This housing holds a robot vacuum's left wheel arm. Measure x outward from the robot's middle, y forward of the axle, z up from the ground.

It stands on the chassis floor, z 15, over screw holes at (125, 53), (126, −43.5) and (96, −43.5). The ceiling is at z 72.5. The arm spans x 93.8 to 115.1 at its 3 × 26 mm pivot pin, y 64, z 37. It must stop 1.3° above and 24° below level. Its axle is at y 0, z 34, inside a gear case of 20.8 mm radius; a 6 mm round heel sits at x 107, y 81, z 37. The tyre is 68 mm across, x 116 to 130. A 27.7 mm motor leaves inward at y 45, z 48. The side brush's gear case, 42 mm round at x 105, y 77, lies under the pivot and reaches z 27.

The arm's 14 N spring hooks on at x 107, y −28, z 66.2. A switch hangs from z 68.1, holes at x 93.75 and 100.25, y 51.6. Wheel load 12.5 N; 200,000 yearly.

Everything hangs from one part, so pivot, stops, spring and switch keep their places to each other. I mould it in ABS as a box open below, with 2 mm walls and a narrow nose that carries the pivot pin in both walls.

Height is the tight size. The roof's top is at z 72.3, and the tyre at its upper stop passes 0.8 mm below the roof's underside. Two joined ribs hang over the axle to z 56.1 and meet the gear case there. The heel meets the top of a notch in the nose at z 46.9, which ends the drop.

The spring's rear hook goes round a bar about 3 mm square. A slot in the roof above it lets the spring be fitted last. The inner wall is cut away round the motor's whole swing. Three bosses of 5.6 mm take thread-forming screws from below. The pivot holes are 2.94 mm, so the pin presses in.

CAD program (OpenSCAD, mm):

```openscad
// Left wheel housing. All below is drawn as the right one, with x outward as in the brief; only the last step mirrors it to -x.

$fn = 96;
eps = 0.01;

WALL = 2;
DRAFT = 1;
TALL_DRAFT = 0.6;
// holes for thread-forming screws
PILOT_1_7 = 1.35;
PILOT_2_6 = 2.05;
BOSS = 5.6;  // round a 2.6 screw
Z_FLOOR = 13;
Z_DECK = 74.5;
Z_INSIDE = Z_FLOOR + WALL;
PEG_D = 4;
AXLE_WHEEL = [0.8, 44, -0.3];  // module, teeth, profile shift
ADDENDUM = 0.9;
CASE_WALL = 1.8;
TYRE_D = 68;
AXLE = [0, TYRE_D / 2];
PIVOT = [64, 37];
WHEEL_DROP = 24;
WHEEL_RISE = 1.3;  // the arms stand off their upper stops while the mop is on, so that the mop bears weight
ARM_X = 94.5;
ARM_SPLIT = 14;
ARM_POST = [64, 66.2];
ARM_HEEL = [81, 37];
HEEL_R = 3;
WELL_X = [91.3, 134.2];
WELL_Y = [-39, 48.6];
NOSE = [117.6, 80.6];
Z_WELL_ROOF = 72.3;
Z_NOSE = 29.5;
WELL_SCREWS = [[125, 53], [126, -43.5], [96, -43.5]];
WHEEL_SPRING_X = ARM_X + ARM_SPLIT - 1.5;
WHEEL_SPRING_Y = -28;
ARM_PEG = [72.5, 64.5];
DROP_SWITCH_X = 97;
Z_DROP_SEAT = 68.1;
SWITCH_HOLES = 6.5;
SWITCH_PEG = 1.9;
LEVER_PRESSED = 7;  // the lever's end over the holes with the wheel right down; it has switched 7 degrees of the arm earlier

function lean(height, angle = TALL_DRAFT) = height * tan(angle);

function tip_r(gear) = gear[0] * (gear[1] / 2 + ADDENDUM + gear[2]);

// Where a point of the arm lies when the wheel has dropped.
function swung(point, angle = WHEEL_DROP) =
    let (d = point - PIVOT)
    PIVOT + [d[0] * cos(angle) - d[1] * sin(angle), d[0] * sin(angle) + d[1] * cos(angle)];

DROP_SWITCH_AT = [DROP_SWITCH_X, swung(ARM_PEG)[0] - PEG_D / 2 - LEVER_PRESSED];

// The holes of a switch on the right: the inner one goes on a peg, the outer one takes a screw.
peg = DROP_SWITCH_AT - [SWITCH_HOLES / 2, 0];
screw = DROP_SWITCH_AT + [SWITCH_HOLES / 2, 0];

roof = Z_WELL_ROOF - WALL;
stop = swung(AXLE, -WHEEL_RISE)[1] + tip_r(AXLE_WHEEL) + 0.9 + CASE_WALL - lean(ARM_SPLIT - 6, DRAFT);

// A wall, rib or pocket, full size at z0, with its sides leaning in towards z1.
module block(x0, x1, y0, y1, z0, z1, angle = DRAFT) {
    l = lean(abs(z1 - z0), angle);
    a = z0 < z1 ? 0 : l;
    b = l - a;
    low = min(z0, z1);
    high = max(z0, z1);
    polyhedron(
        points = [
            [x0 + a, y0 + a, low], [x1 - a, y0 + a, low], [x1 - a, y1 - a, low], [x0 + a, y1 - a, low],
            [x0 + b, y0 + b, high], [x1 - b, y0 + b, high], [x1 - b, y1 - b, high], [x0 + b, y1 - b, high]
        ],
        faces = [[0, 1, 2, 3], [4, 5, 1, 0], [7, 6, 5, 4], [5, 6, 2, 1], [6, 7, 3, 2], [7, 4, 0, 3]]
    );
}

// The same, rising from z0, with corner radius r.
module round_block(x0, x1, y0, y1, z0, z1, r, angle = DRAFT) {
    hull()
        for (x = [x0 + r, x1 - r], y = [y0 + r, y1 - r])
            translate([x, y, z0])
                cylinder(h = z1 - z0, r1 = r, r2 = r - lean(z1 - z0, angle));
}

module rod(p, d, z0, z1) {
    translate([p[0], p[1], min(z0, z1)])
        cylinder(h = abs(z1 - z0), d = d);
}

// A boss, d across at z0.
module boss(p, d, z0, z1) {
    translate([p[0], p[1], z0])
        cylinder(h = z1 - z0, r1 = d / 2, r2 = d / 2 - lean(z1 - z0, DRAFT));
}

// A flat tab with round ends at a and b.
module link(a, b, d, z0, z1) {
    translate([0, 0, z0])
        linear_extrude(z1 - z0)
            hull()
                for (p = [a, b])
                    translate(p) circle(d = d);
}

module well_body(inset, z0 = Z_INSIDE) {
    for (b = [[WELL_X[1], WELL_Y[0] + inset, WELL_Y[1]], [NOSE[0], 30, NOSE[1]]])
        round_block(WELL_X[0] + inset, b[0] - inset, b[1], b[2] - inset,
                    z0, Z_WELL_ROOF - inset, 3.5 - inset, TALL_DRAFT);
}

// Open from below: under the nose, round the motor, round the switch, and over the arm's heel, which stops there.
module well_notches() {
    block(70, NOSE[0] + 1, WELL_Y[1] + 0.6, 110, Z_INSIDE - 1, Z_NOSE);
    block(70, 97, 26.6, 60.2, Z_INSIDE - 1, 63);
    block(70, 97, 37, DROP_SWITCH_AT[1] + 8, 62, Z_DROP_SEAT);
    block(WHEEL_SPRING_X - 2.8, WHEEL_SPRING_X + 2.8, 74, 110, Z_INSIDE - 1, swung(ARM_HEEL)[1] + HEEL_R);
}

// Open from above, over the spring.
module well_slot() {
    block(WHEEL_SPRING_X - 4, WHEEL_SPRING_X + 4, WHEEL_SPRING_Y - 7, 40, Z_WELL_ROOF + 1, ARM_POST[1] + 1.5);
}

module well_shell() {
    difference() {
        union() {
            well_body(0);
            for (p = WELL_SCREWS) {
                link(p, [p[0], p[1] > 0 ? WELL_Y[1] - 1 : WELL_Y[0] + 1], 6.6, Z_INSIDE, Z_INSIDE + WALL);
                boss(p, BOSS, Z_INSIDE, 22);
            }
        }
        well_body(WALL, Z_INSIDE - eps);
        well_notches();
        for (p = WELL_SCREWS)
            rod(p, PILOT_2_6, Z_INSIDE - eps, 22 + eps);
    }
}

module right_wheel_housing() {
    difference() {
        union() {
            well_shell();
            // the spring hooks round this bar
            block(WHEEL_SPRING_X - 8, WHEEL_SPRING_X + 8, WHEEL_SPRING_Y - 3, WHEEL_SPRING_Y + 0.06,
                  roof + eps, ARM_POST[1] - 1.5);
            // the gear case bears on these ribs, over the axle
            block(WELL_X[0] + 1.2, ARM_X + 5, -1.1, 1.1, roof + eps, stop);
            block(ARM_X + 4, ARM_X + 6, -5, 5, roof + eps, stop);
            // the switch's seat and peg
            block(peg[0] - 1.2, screw[0] + 2.2, peg[1] - 2.2, peg[1] + 2.2, roof + eps, Z_DROP_SEAT);
            rod(peg, SWITCH_PEG, Z_DROP_SEAT + eps, Z_DROP_SEAT - 3);
        }
        well_slot();
        rotate([90, 0, 90]) rod(PIVOT, 2.94, 85, 125);
        rod(screw, PILOT_1_7, Z_DROP_SEAT - eps, Z_DECK);
    }
}

mirror([1, 0, 0]) right_wheel_housing();
```
